This shaft takes torque from a gear inside an actuator to a wheel in the mount in front. The two units are pushed together blind, so its teeth must find the wheel's by sliding in endwise. The datum is the rear face of the actuator's front plate.

- Front bearing 8 × 16 × 5: from 0 to 5 mm forward.
- Tail bearing 5 × 13 × 4: from 34 to 38 mm behind; the shaft must slide out of it.
- Driving gear: bore 7 mm, 37 mm across, held by a 2 mm cross pin 8.5 mm behind.
- Driven wheel: 72 teeth, module 0.8, from 14 to 20 mm forward, axis 36 mm away, to turn at a quarter of the speed.
- An 18 mm window surrounds the shaft from 6 to 13 mm forward.
- 1.15 N m at 27 rpm, both ways.
- 400 a year.

A 4:1 ratio at 36 mm centres and module 0.8 means 18 teeth. Their 16 mm tips pass the 18 mm window, so the pinion can be one piece with the shaft, with no joint out at the overhung end.

From the pinion the diameters only step down: 10.2, 8, 7 and 5 mm. Bearing, gear and tail bearing all go on from the rear. The tail seat is a sliding fit, the front one a light press.

The teeth are 7 mm wide and cover the 6 mm wheel with 0.5 mm to spare at each side. Their front ends are pointed to a 0.2 mm land, so they slide into mesh instead of butting.

The tooth force is 1.15 / 0.0072 = 160 N. The weakest section is the pin hole, where bending reaches about 120 MPa. 16MnCr5 is turned and hobbed soft, then case hardened for hard teeth over a tough core, and the bearing seats are ground.

The model, in FreeCAD:

```python
"""Intermediate shaft. Its pinion stands out of the actuator and meshes with the wheel in the mount.

z = 0 is the shaft's rear end, 38 mm behind the front plate's rear face, and z runs forward.
Sizes named _Y run rearward from the mount's front face, which lies 42 mm forward of that plate face.
"""

import math
import FreeCAD as App
import Part
from FreeCAD import Vector


def polar(r, angle, about=(0, 0)):
    return (about[0] + r * math.cos(math.radians(angle)), about[1] + r * math.sin(math.radians(angle)))


EDGE = 0.3
SLIDING = 0.02
BEARING_FIT, TAIL_FIT = 0.006, -0.008  # k5 on the shafts; g6 at the tail, which slides out of its bearing
END_FLOAT = 0.1  # of each shaft between its shoulders
COARSE = 0.8
BACKLASH = 0.05
PINION_TEETH = 18
TOOTH_LAND = 0.2  # the teeth of the last pair are pointed where they slide into mesh
PINION_BEARING = (8, 16, 5, 10.6)
TAIL_BEARING = (5, 13, 4, 7.6)
MOUNT_D = 36
FRONT_T = 6
REAR_T = 6
FRONT_Y = MOUNT_D + FRONT_T
SPACER_L = 34
REAR_Y = FRONT_Y + SPACER_L + REAR_T
PINION_Y, PINION_W, IDLER_COLLAR_D, IDLER_BORE = 28.5, 7, 10.2, 7
IDLER_W = 4.5
IDLER_NOSE_L = 1.5
IDLER_HUB_L = 5
IDLER_PIN_D = 2
IDLER_Y = FRONT_Y + IDLER_NOSE_L + IDLER_W + IDLER_HUB_L
IDLER_TAIL_Y = REAR_Y - REAR_T + TAIL_BEARING[2]


def turned(*runs, edge=EDGE):
    """Half section (r, z) of a turned face from z = 0, in runs of (diameter, length). Corners that stand out are chamfered."""
    points, z = [], 0
    for k, (d, length) in enumerate(runs):
        drops = [(d - runs[n][0]) / 2 if 0 <= n < len(runs) else edge for n in (k - 1, k + 1)]
        a, b = (min(edge, drop) if drop > 0.05 else 0 for drop in drops)
        for point in ((d / 2 - a, z), (d / 2, z + a), (d / 2, z + length - b), (d / 2 - b, z + length)):
            if not points or math.hypot(point[0] - points[-1][0], point[1] - points[-1][1]) > 1e-6:
                points.append(point)
        z += length
    return points


def half_section(outside):
    points = [*outside, (0, outside[-1][1]), (0, outside[0][1]), outside[0]]
    return Part.Face(Part.makePolygon([Vector(r, 0, z) for r, z in points]))


def cross_hole(z, d, reach=30):
    return Part.makeCylinder(d / 2, 2 * reach, Vector(-reach, 0, z), Vector(1, 0, 0))


def tip_d(module, teeth):
    return module * (teeth + 2)


def tooth_gaps(module, teeth, z, depth):
    """What the hob takes from the blank: all that lies outside 20 degree involute teeth, with a tooth on +X."""
    pitch = module * teeth / 2
    base, root, out = pitch * math.cos(math.radians(20)), pitch - 1.25 * module, pitch + 1.1 * module

    def flank(r, k, side):
        roll = math.acos(min(base / r, 1))
        half = (math.pi * module / 2 - BACKLASH) / (2 * pitch) + math.tan(math.radians(20)) - math.radians(20) - math.tan(roll) + roll
        return Vector(*polar(r, k * 360 / teeth + side * math.degrees(half)), z)

    low, edges = max(base, root), []
    mid = (2 * low + out) / 3
    for k in range(teeth):
        if low > root:
            edges.append(Part.LineSegment(flank(root, k, -1), flank(low, k, -1)).toShape())
        edges.append(Part.Arc(flank(low, k, -1), flank(mid, k, -1), flank(out, k, -1)).toShape())
        edges.append(Part.LineSegment(flank(out, k, -1), flank(out, k, 1)).toShape())
        edges.append(Part.Arc(flank(out, k, 1), flank(mid, k, 1), flank(low, k, 1)).toShape())
        if low > root:
            edges.append(Part.LineSegment(flank(low, k, 1), flank(root, k, 1)).toShape())
        edges.append(Part.LineSegment(flank(root, k, 1), flank(root, k + 1, -1)).toShape())
    gear = Part.Face(Part.Wire(edges)).extrude(Vector(0, 0, depth))
    return Part.makeCylinder(out + module, depth, Vector(0, 0, z)).cut(gear)


def pointing(module, teeth):
    """(radius, depth) of a 90 degree cutter's tip at the root of a tooth gap and beyond the tips, where it leaves each tooth a narrow land."""
    return [(r, r * math.sin(math.pi / teeth) - TOOTH_LAND / 2) for r in (module * (teeth / 2 - 1), module * (teeth / 2 + 3))]


def point_teeth(module, teeth, z):
    """Cutters that bevel both flanks of every tooth at the gear's face."""
    (root, depth), (out, _) = pointing(module, teeth)
    half = 180 / teeth

    def outline(r, z):
        left, right = (Vector(*polar(r, side * (90 + half), (root, 0)), z) for side in (1, -1))
        ends = [point + Vector(*polar(out - root, side * half), 0) for point, side in ((left, 1), (right, -1))]
        return Part.Wire([
            Part.Arc(left, Vector(root - r, 0, z), right).toShape(),
            Part.LineSegment(right, ends[1]).toShape(),
            Part.LineSegment(ends[1], ends[0]).toShape(),
            Part.LineSegment(ends[0], left).toShape(),
        ])

    cutter = Part.makeLoft([outline(depth, z), outline(TOOTH_LAND / 2, z + TOOTH_LAND / 2 - depth)], True, True)
    return [cutter.rotated(Vector(0, 0, 0), Vector(0, 0, 1), (2 * k + 1) * half) for k in range(teeth)]


def idler_shaft_outside():
    tail, front = TAIL_BEARING, PINION_BEARING
    return turned((tail[0] + TAIL_FIT, tail[2] + END_FLOAT), (IDLER_BORE - SLIDING, SPACER_L), (front[0] + BEARING_FIT, front[2] - END_FLOAT),
                  (IDLER_COLLAR_D, FRONT_Y - front[2] - PINION_Y), (tip_d(COARSE, PINION_TEETH), PINION_W))


shaft = half_section(idler_shaft_outside()).revolve(Vector(0, 0, 0), Vector(0, 0, 1), 360)
shaft = shaft.cut(tooth_gaps(COARSE, PINION_TEETH, IDLER_TAIL_Y - PINION_Y, PINION_W))
shaft = shaft.cut(point_teeth(COARSE, PINION_TEETH, IDLER_TAIL_Y - PINION_Y + PINION_W))
shaft = shaft.cut(cross_hole(IDLER_TAIL_Y - IDLER_Y + IDLER_HUB_L / 2, IDLER_PIN_D))

result = shaft.removeSplitter()
Part.show(result)
```
